- The body of a two-wheeled cat toy hangs from its axle like a pendulum. This part must make it hang level, with its centre of mass at least 2 mm below the axle.
- Without it the body is about 24 g, centred some 3 mm ahead of the axle and barely below it (estimates).
- Datum: axle line at mid-width; x aft, z up (mm).
- Above: a motor tube, 8.2 across, lies crosswise at x 3.6, z −5. A wing beside it reaches x 9.1, underside z −2.4. A light under the circuit board hangs to z −0.2.
- Below: the shell's inside, a sphere of radius 14.7 centred at x 1.4. Its lip, near z 0, leaves a radius of 13.9 about that centre.
- Shell ribs: x −0.15 ahead, x 13.1 behind, 19.8 apart across.
- Falls of 0.8 m. Cats may chew the toy open.
- 100,000 a year.

To level the body I need about 24 x 3 = 72 g mm behind the axle. The free space is centred roughly 7 mm aft, so the weight must be near 10 g, in less than 1.5 cm³. Plastic or aluminium is too light, and lead has no place in something a cat chews. Zinc at 6.7 g/cm³ could be die cast, but swallowed zinc dissolves in the stomach and poisons a cat, so in zinc the part would not be safe once the toy is chewed open. I therefore chose stainless steel 316L, at 7.9 g/cm³. Investment casting gives the curved shape directly.

The piece fills most of what its neighbours leave. A hollow passes at least 0.3 mm clear of the motor tube and the top passes under the wing, which then keeps the weight down. Behind the wing the top runs on flat at z −2.7. Its underside follows the shell's sphere with 0.05 mm play, and the rear is trimmed to pass the lip.

It comes to about 10 g, centred 7.2 mm aft and some 8.8 mm down. That gives the 72 g mm needed, so the body hangs level, with its centre about 2.9 mm under the axle, above the 2 mm asked. There is room for the top to rise to z −1 behind the wing, but that would add about 0.8 g centred 11 mm aft, or 9 g mm, and make 81 g mm against the 72 needed. The body's centre would then lie 0.3 mm behind the axle, and the body would hang some 5° nose up, which is not level. The sides taper 1° from the middle plane, where the die for the wax parts.

The part in CadQuery (millimetres):

```python
"""Keel weight, investment cast in stainless steel 316L, as swallowed zinc poisons a cat. The body is a pendulum with no caster. This weight, low and behind the axle, balances the snout and gives the wheels something to push against."""

import cadquery as cq

BODY_R, RUMP_X = 16, 1.4
WALL = 1.3
RIB = 0.95
LIP_INSET = 0.95
PLAY = 0.05
MOTOR_AT = (3.6, -5)
TUBE_D = 8.2
WING_Z = -2.4
KEEL_FROM, KEEL_TO, KEEL_W, KEEL_GAP = 0, 12.8, 19.5, 0.3

x, z = MOTOR_AT
clear, top = TUBE_D / 2 + KEEL_GAP, WING_Z - KEEL_GAP  # a higher top behind the wing would tip the body nose up
rump = cq.Workplane("XY", origin=(RUMP_X, 0, 0))
weight = (
    cq.Workplane("XZ")
    .moveTo(KEEL_FROM, z - clear)
    .lineTo(x, z - clear)
    .tangentArcPoint((x + clear, z), relative=False)
    .lineTo(x + clear, top)
    .lineTo(KEEL_TO, top)
    .lineTo(KEEL_TO, -BODY_R)
    .lineTo(KEEL_FROM, -BODY_R)
    .close()
    .extrude(KEEL_W / 2, both=True, taper=1)
    .intersect(rump.sphere(BODY_R - WALL - PLAY))
    .intersect(rump.cylinder(2 * BODY_R, BODY_R - LIP_INSET - RIB - KEEL_GAP))  # passes the lip
)

result = weight
```
